Job: the last spur wheel of a rotary table's gear train, driving the camshaft. Take distances along the shaft from the inner face of its taper roller bearing, which bears against this wheel.

- Shaft: 36.03 mm across, up to a 49 mm shoulder at 52. Key 10 x 8 x 45, standing 3 proud.
- Driving pinion: 24 teeth, module 2, 20° pressure angle, axis 81 away, teeth from 26 to 54, each tooth gap 0.04 wide of nominal. The ratio must be 57:24.
- On the pinion's shaft sits another wheel, 87 across, from 0 to 18. We have to clear it.

Peak torque is 113 Nm, in both directions, in an oil bath. Backlash in the mesh should stay near 0.08 mm, since it shows at the dial. The shop can't grind teeth. We need 200 a year.

The 57 teeth of module 2 are settled by the ratio and the 81 mm centre distance. What remains is where to put them. The neighbouring wheel reaches to 37.5 mm from our axis, so a full-width rim of 59 mm radius would hit it. I set the teeth against the shaft's shoulder, 24 mm wide, and run a slim hub of 54 mm towards the bearing. It passes the other wheel with 10.5 mm to spare and fills the 52 mm between shoulder and bearing, so no spacer is needed.

The pinion overlaps the teeth by 2 mm at each side, which forgives small errors along the shaft. At peak, 113 Nm at 57 mm radius is 2 kN, about 100 MPa at the tooth root.

With no tooth grinding, the wheel is hobbed to size in 42CrMo4, each tooth gap 0.04 mm wide of nominal, and then nitrided, which distorts little. The 36 mm bore is ground for a press fit, with a keyway beside it.

The part in build123d (millimetres):

```python
"""Cam wheel, along z. The bearing's face, from which the brief measures, is at z = -200."""

import math
from collections import namedtuple
from build123d import *

Round = namedtuple("Round", "start outside inside edge", defaults=((), 0.5))
Step = namedtuple("Step", "d end first last", defaults=(None, None))  # a step with chamfers of its own: (across, along)
Gear = namedtuple("Gear", "module teeth backlash", defaults=(0.04,))  # hobbed to size and nitrided, in place of ground teeth
Key = namedtuple("Key", "width height length in_shaft in_hub")  # DIN 6885 A


def polar(d, *angles, at=(0, 0)):
    return [(at[0] + d / 2 * math.cos(math.radians(a)), at[1] + d / 2 * math.sin(math.radians(a))) for a in angles]


def pitch_d(gear):
    return gear.module * gear.teeth


def tip_d(gear):
    return gear.module * (gear.teeth + 2)


CAM_GEAR = Gear(2, 57)
WHEEL_KEY = Key(10, 8, 45, 5, 3.3)
WHEEL_BORE = 36
GEAR_END = -200
WHEEL_SEAT = -148
CAM_WHEEL = Round(GEAR_END, [(54, WHEEL_SEAT - 24), (tip_d(CAM_GEAR), WHEEL_SEAT)], [(WHEEL_BORE, WHEEL_SEAT)])


def contour(start, steps, edge, side=1):
    """Corners (r, z) of a row of steps, outside or (side -1) inside. No chamfer is higher than its step."""
    points, radii = [], [-math.inf, *[side * step[0] / 2 for step in steps], -math.inf]
    for k, (d, end, first, last) in enumerate(Step(*step) for step in steps):
        for z, way, (across, along) in ((start, 1, first or (edge, edge)), (end, -1, last or (edge, edge))):
            rise = radii[k + 1] - radii[k + 1 - way]
            points += [(d / 2 - side * min(across, rise), z), (d / 2, z + way * along)][::way] if rise > 0 else [(d / 2, z)]
        start = end
    return list(dict.fromkeys((round(r, 6), round(z, 6)) for r, z in points))


def revolved(*points):
    with BuildPart() as body:
        with BuildSketch(Plane.XZ):
            Polygon(*points, align=None)
        revolve(axis=Axis.Z)
    return body.part


def turned(shape):
    inside = contour(shape.start, shape.inside, shape.edge, -1) or [(0, shape.start), (0, shape.outside[-1][1])]
    return revolved(*contour(shape.start, shape.outside, shape.edge), *reversed(inside))


def hub_keyway(bore, key):
    Box(bore / 2 + key.in_hub, key.width, 600, align=(Align.MIN, Align.CENTER, Align.CENTER), mode=Mode.SUBTRACT)


def toothed_span(shape):
    """From where to where the largest step of a turned piece runs."""
    k = shape.outside.index(max(shape.outside))
    return shape.outside[k - 1][1] if k else shape.start, shape.outside[k][1]


def tooth_gaps(shape, gear):
    """The gaps that a 20 degree hob leaves in the largest step; one lies on +x."""
    r, angle = pitch_d(gear) / 2, math.radians(20)
    base, root, top = r * math.cos(angle), r - 1.25 * gear.module, max(shape.outside)[0] / 2 + 0.1
    half_gap = (gear.module * math.pi / 4 + gear.backlash / 2) / r

    def flank(radius, side):
        roll = math.acos(min(1, base / radius))
        return polar(2 * radius, side * math.degrees(half_gap + math.tan(roll) - roll - math.tan(angle) + angle))[0]

    low = max(base, root + 0.4 * gear.module)
    [next_gap] = polar(2 * top, 360 / gear.teeth + math.degrees(math.atan2(*reversed(flank(top, -1)))))
    with BuildLine() as gap:
        for side in (-1, 1):
            ThreePointArc(*[flank(radius, side) for radius in (low, (low + top) / 2, top)])
        FilletPolyline(flank(low, -1), flank(root, -1), flank(root, 1), flank(low, 1), radius=0.3 * gear.module)
        Line(flank(top, 1), next_gap)
    teeth = Wire([e.rotate(Axis.Z, 360 * k / gear.teeth) for k in range(gear.teeth) for e in gap.edges()])
    start, end = toothed_span(shape)
    with BuildPart() as gaps:
        extrude(Face(Wire.make_circle(top + 1), [teeth]), end - start, dir=(0, 0, 1))
    return Pos(0, 0, start) * gaps.part


shape = CAM_WHEEL
gear = CAM_GEAR
bore = WHEEL_BORE
key = WHEEL_KEY

with BuildPart() as wheel:
    add(turned(shape))
    add(tooth_gaps(shape, gear), mode=Mode.SUBTRACT)
    hub_keyway(bore, key)

result = wheel.part
```
